Ferrite magnets slide into the ends of an ion pump in stainless U-frames, and this part closes a frame's open end and holds it to two combs on the pump body; 1,600 are needed a year. In heights from the frame's centre, its legs end at ±76.4 mm outside, 16 mm wide and 1 mm thick, flush with the comb faces, which run from -76.4 to -100.7 mm and from +78 to +102.3 mm, with M3 threads at -86.4 and +88 mm that may be 1.5 mm out after welding; a cover stands 3.1 mm in front, and comb openings that must stay clear begin 9 mm to one side of centre. The frame must be eased in and out against an estimated 150 N, still to be tested, with only the combs to push on, and the part bears 250 °C and must not divert the magnets' field.

The part must be non-magnetic, weld to a stainless frame and fit under the cover together with its screw heads. I choose a flat strip of 2 mm 304L, 200 x 16 mm. It is as wide as the legs and stays 1 mm clear of the comb openings. With low screw heads of 0.8 mm, 0.3 mm is left under the cover.

Two M4 threads, 191 mm apart, take jack screws that push on the combs. Each carries 75 N, 19.1 mm outside a leg: 6 x 75 x 19.1/(16 x 2²) = 134 MPa, against a yield of about 170. A 1.5 mm strip would see 239 MPa.

The M3 screws pass through two slots, 8 x 4 mm at 174.4 mm centres. These give 2.5 mm of play up and down, enough for the combs' 0.8 mm offset and 1.5 mm of weld error.

Laser cutting makes outline and slots without a tool; the two threads are tapped.

The part in FreeCAD (millimetres):

```python
"""Magnet keeper, drawn flat: heights from the frame's centre run along x. The carrier is the U-frame, the ledges are the combs."""

import FreeCAD as App
import Part
from FreeCAD import Vector

M4 = 4
MAGNET_H = 150
MAGNET_PLAY = 0.8
CARRIER_W, CARRIER_T, CARRIER_PLAY = 16, 1, 1.6  # carrier and keeper frame the blocks of a slot, and draw out with them
CARRIER_H = MAGNET_H + MAGNET_PLAY + 2 * CARRIER_T
KEEPER_L, KEEPER_T, KEEPER_SLOT, PULLER_SPAN = 200, 2, (4, 4), 191
LEDGE_HOLE_Z = 10
LEDGE_Z = (CARRIER_H + CARRIER_PLAY) / 2


def slot(x):
    """A slot along x, centred on x, through the keeper."""
    c, r = KEEPER_SLOT[0] / 2, KEEPER_SLOT[1] / 2
    edges = [
        Part.LineSegment(Vector(x - c, -r, 0), Vector(x + c, -r, 0)).toShape(),
        Part.Arc(Vector(x + c, -r, 0), Vector(x + c + r, 0, 0), Vector(x + c, r, 0)).toShape(),
        Part.LineSegment(Vector(x + c, r, 0), Vector(x - c, r, 0)).toShape(),
        Part.Arc(Vector(x - c, r, 0), Vector(x - c - r, 0, 0), Vector(x - c, -r, 0)).toShape(),
    ]
    return Part.Face(Part.Wire(edges)).extrude(Vector(0, 0, KEEPER_T))


keeper = Part.makeBox(KEEPER_L, CARRIER_W, KEEPER_T, Vector(-KEEPER_L / 2, -CARRIER_W / 2, 0))
corners = [e for e in keeper.Edges if abs(e.BoundBox.ZLength - KEEPER_T) < 0.01]
keeper = keeper.makeFillet(KEEPER_T, corners)

for side in (-1, 1):
    keeper = keeper.cut(slot(side * (LEDGE_Z + LEDGE_HOLE_Z)))
    # two long jack screws bear on the ledges, and ease the magnets in and out
    keeper = keeper.cut(Part.makeCylinder(M4 / 2, KEEPER_T, Vector(side * PULLER_SPAN / 2, 0, 0)))

result = keeper
Part.show(result)
```
